- Needed: the long link between a cleanroom robot's elbow and wrist, 200 a year.
- Positions are along its axis x, from the elbow axis.
- Elbow end: a hub with its face at x = 93, a pilot 81.96 mm across and 3 mm high, eight M5 threads on a 114 mm circle, and a 4 mm dowel between two of them.
- Wrist end: a housing with its end face at x = 450 and a bore of 94 mm, 42 mm deep. Six M5 screws come in radially at x = 472, every 60 degrees; a 4 mm dowel hole lies at 54 mm radius, midway between two screws.
- Inside: a motor, 54 mm across its corners with plug and cables at its sides, reaches back to x = 402. Cables need slack behind it.
- Loads: 233 N m of bending and 93 N m of twist at peak.
- Outside: wiped with disinfectant; hoses are strapped along it.

A round tube suits bending and twist from any side and leaves nothing to collect dirt. It is sand cast round a straight core in A356, then machined at both ends.

The 78 mm bore leaves 12 mm round the motor's corners for plug and cables, and room for the slack behind. With 90 mm outside, the wall is 6 mm and the section modulus 31,200 mm³. Peak bending gives 233,000 / 31,200 = 7.5 MPa, so stiffness and casting thickness set the wall.

At the elbow the tube spreads into a 132 mm flange, 11 mm thick. A 50 mm radius step behind it gives the cutter room to run out. At the wrist it swells to 124 mm to meet the housing's end face. A spigot, 28 mm long and 0.04 mm under the bore, slides inside. Its 8 mm wall takes the six radial threads, so no bolted flange or screw head stands out at this end.

The model, in build123d:

```python
"""Forearm."""

from math import cos, radians, sin, tan
from typing import NamedTuple
from build123d import *

PITCH = {2: 0.4, 2.5: 0.45, 3: 0.5, 4: 0.7, 5: 0.8, 6: 1.0, 8: 1.25, 10: 1.5, 12: 1.75}
CLEAR = {2: 2.4, 2.5: 2.9, 3: 3.4, 4: 4.5, 5: 5.5, 6: 6.6, 8: 9, 10: 11, 12: 13.5}
MARK_D, MARK_DEPTH = 3, 1.5  # a pair of these lines up across a joint at its zero
LEAD_IN = 0.5
PLAY = 0.04
CENTRE = [(0, 0)]


class Cut(NamedTuple):
    """Equal round features under a face whose normal points out of the metal.
    kind: drill, sink (flat counterbore), ream, tap, seat (bored, with a lead-in), bore (plain) or back (faced from behind).
    mouth: the diameter of a drilled hole's countersink."""

    kind: str
    face: Plane
    spots: list
    d: float
    depth: float
    through: bool = False
    mouth: float = 0


def facing(way, x=0.0, y=0.0, z=0.0):
    """The plane through a point that looks along an axis."""
    normal = Vector(*((way[1] == a) * (1 if way[0] == "+" else -1) for a in "XYZ"))
    return Plane((x, y, z), x_dir=(0, 1, 0) if way[1] == "X" else (1, 0, 0), z_dir=normal)


def polar(r, angle):
    return r * cos(radians(angle)), r * sin(radians(angle))


def circle_of(count, d, start=None):
    """Points on a pitch circle, half a step off the x axis unless a start is given."""
    return [polar(d / 2, (180 / count if start is None else start) + k * 360 / count) for k in range(count)]


def around(plane, r, angle):
    """The plane that looks outward from a circle in another."""
    spot = plane.from_local_coords((*polar(r, angle), 0))
    return Plane(spot, x_dir=plane.z_dir, z_dir=spot - plane.origin)


def zero_mark(face):
    return Cut("drill", face.offset(1), CENTRE, MARK_D, MARK_DEPTH + 1)


HUB_FACE, HUB_PILOT, FLANGE_R, FLANGE_T, FLANGE_PCD = 93, (82, 3), 66, 11, 114
ROOT_R, ROOT_END = 50, HUB_FACE + FLANGE_T + 6  # a step where the cutter runs out of the flange
ROOT_BLEND, BORE_EDGE = 20, 3
TUBE_R, TUBE_BORE_R, BELL_R, BELL_START, BELL_FULL, BELL_END = 45, 39, 62, 405, 435, 450
NECK_BORE, BELL_PILOT, BELL_SCREWS_X, BELL_SCREW_ANGLES, BELL_DOWEL = 94, 28, 22, range(0, 360, 60), polar(54, 30)
FLANGE_SCREWS, FLANGE_DOWEL = circle_of(8, FLANGE_PCD, 0), polar(FLANGE_PCD / 2, 22.5)
FOREARM_CUTS = [
    Cut("seat", facing("-X", HUB_FACE), CENTRE, HUB_PILOT[0], HUB_PILOT[1] + 1),
    Cut("drill", facing("-X", HUB_FACE), FLANGE_SCREWS, CLEAR[5], FLANGE_T, True),
    Cut("ream", facing("-X", HUB_FACE), [(FLANGE_DOWEL[0], -FLANGE_DOWEL[1])], 4, 5),
    Cut("ream", facing("+X", BELL_END), [BELL_DOWEL], 4, 6),
]
FOREARM_SIDE_CUTS = [
    *[Cut("tap", around(facing("+X", BELL_END + BELL_SCREWS_X), NECK_BORE / 2, a), CENTRE, 5, NECK_BORE / 2 - TUBE_BORE_R + 0.5, True) for a in BELL_SCREW_ANGLES],
    zero_mark(facing("-Y", HUB_FACE + 7, -FLANGE_R)),
]


def outline(points, plane=Plane.XY, radius=0):
    with BuildSketch(plane) as sketch:
        with BuildLine():
            Polyline(*points, close=True)
        make_face()
        if radius:
            fillet(sketch.vertices(), radius)
    return sketch.sketch


def turned(points, plane=Plane.XY, mode=Mode.ADD):
    """Revolves a half section of (radius, height) or (radius, height, corner radius) about the plane's normal."""
    with BuildSketch(Plane(plane.origin, x_dir=plane.x_dir, z_dir=-plane.y_dir)) as half:
        add(outline([p[:2] for p in points]))
        for r, z, corner in (p for p in points if len(p) == 3):
            fillet(half.vertices().sort_by_distance((r, z, 0))[0], corner)
    revolve(half.sketch, Axis(plane.origin, plane.z_dir), mode=mode)


def pilot_drill(cut):
    """The drill that goes before a tap or reamer, and how much deeper it goes in a blind hole."""
    return (round(cut.d - PITCH[cut.d] + 0.01, 1), 3.5 * PITCH[cut.d]) if cut.kind == "tap" else (cut.d - 0.2, 1)


def cutter(cut):
    """What one hole or seat takes away, under z = 0."""
    r, depth = cut.d / 2, cut.depth
    edge = LEAD_IN if cut.kind == "seat" else cut.mouth / 2 - r
    points = [(0, 0), (r + edge, 0), (r, -edge)] if edge > 0 else [(0, 0), (r, 0)]
    points.append((r, -depth))
    if cut.kind in ("tap", "ream") and not cut.through:
        d, more = pilot_drill(cut)
        points += [(d / 2, -depth), (d / 2, -depth - more)]
        depth += more
    if cut.kind in ("tap", "ream", "drill") and not cut.through:
        depth += points[-1][0] * tan(radians(20))
    with BuildPart() as tool:
        turned([*points, (0, -depth)])
    return tool.part.solid()


def machine(cuts):
    for cut in cuts:
        tool = cutter(cut)
        add([cut.face.location * Pos(x, y) * tool for x, y in cut.spots], clean=cut is cuts[-1], mode=Mode.SUBTRACT)


FOREARM_SKIN = [(FLANGE_R, HUB_FACE + FLANGE_T, 1), (ROOT_R, HUB_FACE + FLANGE_T), (ROOT_R, ROOT_END, 5), (TUBE_R, ROOT_END + ROOT_BLEND, 100), (TUBE_R, BELL_START, 30), (BELL_R, BELL_FULL, 12)]

pilot, end = (NECK_BORE - PLAY) / 2, BELL_END + BELL_PILOT
with BuildPart() as part:
    turned([(TUBE_BORE_R, HUB_FACE), (FLANGE_R, HUB_FACE), *FOREARM_SKIN, (BELL_R, BELL_END), (pilot, BELL_END), (pilot, end - LEAD_IN), (pilot - LEAD_IN, end), (TUBE_BORE_R + BORE_EDGE, end), (TUBE_BORE_R, end - BORE_EDGE)], facing("+X"))
    machine(FOREARM_CUTS + FOREARM_SIDE_CUTS)

result = part.part
```
